- Connects one end of a row of three AA cells to a lead; one at the battery's plus pole, one at its minus pole. 200,000 a year.
- Datum: the inner face of the bay's end wall, and the top of a screw post on the bay's roof; mm.
- The cell's axis is 14.8 below the post's top. The contact drops in from above, along the wall.
- At the plus pole it goes between two ribs 6 apart, and a sill stops anything that reaches lower than 18.9.
- At the minus pole a coil spring 5.5 across is soldered to it.
- The post takes a 2.3 mm tapping screw, 6 in from the wall and 6.2 to one side of the cell's axis.
- A lead 1.1 across over its insulation is soldered on, at the top.
- 1 A in use, 2 A at starts; 3.8 N from the spring.

The spring does the pressing, so this part needs only to conduct, take solder and stay put. Mild steel strip 0.3 mm thick is enough, nickelled against rust and for soldering, and at this number it is stamped and bent in a press.

It is a simple angle. The upright plate is 5.6 wide, to slide between the ribs, and reaches 18.6 down, past the cell's axis. The wall behind it takes the 3.8 N. The foot lies on the post and runs sideways to the screw, through a 2.5 mm hole. That leaves the metal above the cell free for the lead, which is soldered in a hole of 1.2 mm.

One bend, with an inside radius of 0.6 mm, twice the thickness, forms it without cracking. The same piece serves both poles: bare at the plus end, where the cell's pip touches it, and with the spring soldered on at the minus end.

The part in FreeCAD (millimetres):

```python
"""End contact."""

import math
import FreeCAD as App
import Part
from FreeCAD import Vector

GAP = 0.05  # between the upright plate and the bay's wall
CLEAR = 2.5
STRIP, STRIP_WIDE, STRIP_BEND, CONTACT_Z, CONTACT_SCREW = 0.3, 5.6, 0.6, 32.6, 6
PLATE_FACE, PLATE_LOW, END_SCREW_Y = GAP + STRIP, 14, -6.2


def plate_corners():
    """The middle line of a contact strip: foot's end, bend, and the end of the plate that lies on the bay's wall."""
    x = PLATE_FACE - STRIP / 2
    return [Vector(CONTACT_SCREW + 3, 0, STRIP / 2), Vector(x, 0, STRIP / 2), Vector(x, 0, PLATE_LOW - CONTACT_Z)]


def contact(plates, y0, y1, holes):
    foot, bend, end = plate_corners()
    radius = STRIP_BEND + STRIP / 2
    centre = bend + Vector(radius, 0, -radius)
    up, left = Vector(0, 0, 1), Vector(-1, 0, 0)
    slant = (up + left) * math.sqrt(0.5)
    inner, outer = STRIP_BEND, STRIP_BEND + STRIP

    side = Part.Face(Part.Wire([
        Part.LineSegment(foot + up * (STRIP / 2), centre + up * outer).toShape(),
        Part.Arc(centre + up * outer, centre + slant * outer, centre + left * outer).toShape(),
        Part.LineSegment(centre + left * outer, end + left * (STRIP / 2)).toShape(),
        Part.LineSegment(end + left * (STRIP / 2), end - left * (STRIP / 2)).toShape(),
        Part.LineSegment(end - left * (STRIP / 2), centre + left * inner).toShape(),
        Part.Arc(centre + left * inner, centre + slant * inner, centre + up * inner).toShape(),
        Part.LineSegment(centre + up * inner, foot - up * (STRIP / 2)).toShape(),
        Part.LineSegment(foot - up * (STRIP / 2), foot + up * (STRIP / 2)).toShape(),
    ]))

    strip = Part.makeBox(6, y1 - y0, STRIP, Vector(CONTACT_SCREW - 3, y0, 0))
    for y in plates:
        plate = side.translated(Vector(0, y - STRIP_WIDE / 2, 0)).extrude(Vector(0, STRIP_WIDE, 0))
        strip = strip.fuse(plate)
    strip = strip.removeSplitter()
    for y, d in holes:
        strip = strip.cut(Part.makeCylinder(d / 2, 2, Vector(CONTACT_SCREW, y, -1)))
    return strip


END_CONTACT = ((0,), END_SCREW_Y - 2.8, STRIP_WIDE / 2, [(END_SCREW_Y, CLEAR), (0, 1.2)])  # the small hole takes the lead

result = contact(*END_CONTACT)
Part.show(result)
```
